Twelve ball joints in a cryogenic positioner must have no play, and in each this piece presses a Ø3 mm plated steel ball upward into a fixed cone. Measured from the joint's mounting face, the ball's centre is 2.2 mm up; below the face is a Ø6.4 bore, 3.6 mm deep, with a coil spring of Ø4.2 outside diameter that pushes with 10.6 N when it is 3.8 mm long, and above the face there is room 8.3 mm wide and 1.8 mm high. The ball swings and turns slowly under load in vacuum at 4 K without grease, an overload may push the piece down by 0.3 mm at most before it stands solid, and 240 are needed a year.

The piece is a small plunger, so it is turned from phosphor bronze bar. Silver plating serves as the dry lubricant that vacuum demands.

A 90° cone carries the ball and centres it. The spring's 10.6 N becomes 10.6/sin 45° = 15 N on the cone. A Ø1.6 hole through the middle vents the pocket under the ball.

The body is Ø6.33, which leaves 0.07 mm of play in the bore. From below, a Ø4.4 cup takes the spring and ends 0.2 mm above the mounting face, where the spring has its 3.8 mm. The skirt reaches down 3.35 mm, so it meets the bore's floor after sinking 0.25 mm and the overload then bypasses the spring. Above the face are a thin Ø8 flange and a Ø5 boss that ends at 1.4 mm, clear of the 1.8 mm roof.

The part in CadQuery (millimetres):

```python
"""Joint seat. A plunger that presses the ball into the fixed cone above it."""

import math
import cadquery as cq

EDGE = 0.2
BALL_D = 3
BALL_Z = 2.2
SEAT_CONE = 90
SEAT_D, SEAT_SUNK, SEAT_TOP, SEAT_BOSS, SEAT_VENT = 6.33, 3.35, 1.4, 5, 1.6
SEAT_FLANGE, SEAT_FLANGE_Z = 8, (0.7, 1.1)
SEAT_CUP, SEAT_CUP_Z = 4.4, 0.2

SEAT_APEX = BALL_Z - BALL_D / 2 / math.sin(math.radians(SEAT_CONE / 2))  # of the seat's cone

seat = (
    cq.Workplane("XY", origin=(0, 0, -SEAT_SUNK))
    .circle(SEAT_D / 2)
    .extrude(SEAT_SUNK + SEAT_FLANGE_Z[0])
    .faces("<Z")
    .edges()
    .chamfer(EDGE)
    .faces(">Z")
    .workplane()
    .circle(SEAT_FLANGE / 2)
    .extrude(SEAT_FLANGE_Z[1] - SEAT_FLANGE_Z[0])
    .faces(">Z")
    .workplane()
    .circle(SEAT_BOSS / 2)
    .extrude(SEAT_TOP - SEAT_FLANGE_Z[1])
)
seat = seat.faces("<Z").workplane().hole(SEAT_CUP, SEAT_SUNK + SEAT_CUP_Z)
seat = (
    seat.faces(">Z")
    .workplane()
    .cskHole(SEAT_VENT, 2 * (SEAT_TOP - SEAT_APEX) * math.tan(math.radians(SEAT_CONE / 2)), SEAT_CONE)
)

result = seat
```
